Behind the dished rear head of an autoclave's steam chamber, at 134 °C, a piece of insulation has to close the end of the lagging. The lagging is a sleeve of 367 mm inside and 391 mm outside diameter whose rear edge is level with the head's crown and is broken at the bottom by a slot 118 mm wide, which runs 98 mm forward to clear the chamber's support; from the crown a 30 mm boss for the safety valve stands out 18 mm on the axis, and its end face must stay free. The cabinet's rear panel is 24 mm behind the crown, nothing loads the piece but its own weight, and 300 a year are wanted.

A flat disc is enough here. A pad shaped to the dish would need moulding or darts, while a flat one is a single cut and leaves a pocket of air between itself and the head, which insulates too. The pocket is open below, at the slot, but warm air stays up in it.

It is glass-fibre felt, which stands 134 °C, die cut at 391 mm diameter to match the outside of the sleeve. That gives a ring 12 mm wide for the silicone adhesive, over the nine tenths of the circle that the slot leaves.

The thickness is 12 mm. The boss then stands about 5.5 mm proud, so the safety valve seats on metal, and about 12 mm of air remains in front of the rear panel. Felt of 18 mm or more would bury the boss's face. The centre hole is 32 mm, 1 mm clear of the boss all round, so the pad can be pushed on from behind after the boss is welded.

CAD program (OpenSCAD, mm):

```openscad
// End pad.

$fn = 360;

BORE_R = 179;
WALL = 3;
SHELL_R = BORE_R + WALL;
MAT_T = 1.5;
LAGGING = 12;
LAGGING_R = SHELL_R + MAT_T + LAGGING;
LARGE_BOSS = 30;

outside = 2 * LAGGING_R;
inside = LARGE_BOSS + 2;
z0 = 0;
z1 = LAGGING;
eps = 0.01;

module rod(d, z0, z1) {
    translate([0, 0, z0])
        cylinder(d = d, h = z1 - z0);
}

difference() {
    rod(outside, z0, z1);
    rod(inside, z0 - eps, z1 + eps);
}
```
